- Props a load rail above the fender of a small tracked carrier.
- Datum: the fender's top face, level 2 mm steel sheet with a cross beam under or beside each post.
- The rail's underside is 126 mm above it. The rail is 25 x 25 x 1.5 mm square steel tube, and the post stands centred beneath it.
- Worst case: the whole 200 kg payload, 2,000 N, bears on the rail right over one post.
- Outdoors, washed down, painted together with the hull.
- Needed: 800 a year.

The rail's own tube will do for its posts. A 126 mm length of 25 x 25 x 1.5 mm S235 is sawn square at both ends and welded upright between fender and rail. Its faces lie flush with the rail's sides, so nothing stands out to catch a strap. Along those sides the weld fills the groove under the rail's rounded corners, up to 3 mm deep.

The tube has 135 mm² of steel, so 2,000 N presses it with only 15 MPa, and a post this short will not buckle. A lighter section would carry the load, but it would need a second stock size and a stepped weld. There are no holes or end plates, since the beam near its foot backs the thin fender.

The part in build123d (millimetres):

```python
"""Rail post, drawn lying along x about its middle; fitted, x is upright and the fender's top face lies 63 mm below the origin."""

from math import radians, tan
from build123d import *

END = Plane.YZ
CUT = Mode.SUBTRACT
FENDER_Z = 479
RAIL = 25
RAIL_Z = 630


def slab(sketch, z0, z1, plane=Plane.XY, mode=Mode.ADD):
    extrude(plane.offset(z0).location * sketch, amount=z1 - z0, dir=plane.z_dir, mode=mode)


def outline(points):
    """A polygon; a third number at a corner is its radius."""
    with BuildSketch() as sketch:
        Polygon(*[p[:2] for p in points], align=None)
        for p in points:
            if len(p) > 2:
                fillet(sketch.vertices().sort_by_distance((p[0], p[1], 0))[0], p[2])
    return sketch.sketch


def box_section(wide, high, wall):
    with BuildSketch() as sketch:
        RectangleRounded(wide, high, 2 * wall)
        RectangleRounded(wide - 2 * wall, high - 2 * wall, wall, mode=CUT)
    return sketch.sketch


size = RAIL
wall = 1.5
long = RAIL_Z - RAIL - FENDER_Z
mitres = (0, 0)

a, b = (size * tan(radians(m)) for m in mitres)
with BuildPart() as part:
    slab(box_section(size, size, wall), -long / 2 - size, long / 2 + size, END)
    slab(outline([(-long / 2 - a, -size), (long / 2 - b, -size), (long / 2 + b, size), (-long / 2 + a, size)]), -size, size, mode=Mode.INTERSECT)

result = part.part
```
